Two flat aluminium faces must be sealed so that twenty vacuum channels stay apart from each other and from a chamber at 5 bar.

All radii are from the common centre. The chamber fills the middle, out to 11.25 mm. The channels lie on a 13.5 mm radius, 18° apart; they are 2.5 mm across in the upper face and 0.8 mm in the lower. Six M2 screws pass on a 16 mm radius, each midway between two channels; going round, they are 54°, 72°, 54°, 54°, 72° and 54° apart. A rim on the lower piece, starting at 17.3 mm radius, meets the upper piece metal to metal and leaves a gap of 0.4 ±0.02 mm inside it. The air may carry traces of oil. The joint does not move. 800 a year.

Because the rim fixes the gap at 0.4 mm, sheet thickness alone sets the squeeze. NBR resists oil, and 0.5 mm sheet is squeezed by 20%. The sheet must be held to ±0.05 mm: at the worst ends of both tolerances the squeeze then runs from 7 to 31%.

The ring is 34 mm across outside, which leaves 0.3 mm to the rim for the rubber to spread, and 22.5 mm inside. Channel holes are 1.6 mm, larger than the lower openings. The narrowest clamped land between chamber and channel is 1 mm, set by the upper face.

The screw holes are 2.2 mm. They just break through the outer edge, which does no harm because they lie outside the channels. Only 1.5 mm of rubber remains between a screw hole and a channel hole. That is too little for a steel-rule die, so the gasket is laser-cut.

The model, in build123d:

```python
"""Venturi gasket."""

import math
from build123d import *

COUNT = 20
STEP = 360 / COUNT
INDEX = [180 + k * STEP for k in range(COUNT)]  # the channels' angles, in degrees
BETWEEN = [a + STEP / 2 for a in INDEX]
Z = Vector(0, 0, 1)
CUT = Mode.SUBTRACT


def polar(r, angle):
    return r * math.cos(math.radians(angle)), r * math.sin(math.radians(angle))


CLEAR = {1.6: 1.8, 2: 2.2, 2.5: 2.7, 3: 3.4, 4: 4.5}


def circle_of(r, angles):
    return [polar(r, a) for a in angles]


def raise_from(sketch, z0, z1, mode=Mode.ADD):
    """Extrudes a sketch in x and y from z0 to z1."""
    extrude(Pos(0, 0, z0) * sketch, z1 - z0, dir=Z, mode=mode)


def discs(points, d):
    with BuildSketch() as sketch:
        with Locations(*points):
            Circle(d / 2)
    return sketch.sketch


CHANNEL_R = 13.5
NUT_ROOM_R = 11.25
VENTURI_SCREWS = circle_of(16, [BETWEEN[k] for k in (0, 3, 7, 10, 13, 17)])
CHANNELS = circle_of(CHANNEL_R, INDEX)
GASKET_T = 0.5
GASKET_R = 17


def gasket_outline():
    with BuildSketch() as sketch:
        Circle(GASKET_R)
        Circle(NUT_ROOM_R, mode=CUT)
        add(discs(CHANNELS, 1.6), mode=CUT)
        add(discs(VENTURI_SCREWS, CLEAR[2]), mode=CUT)
    return sketch.sketch


with BuildPart() as gasket:
    raise_from(gasket_outline(), 0, GASKET_T)

result = gasket.part
```
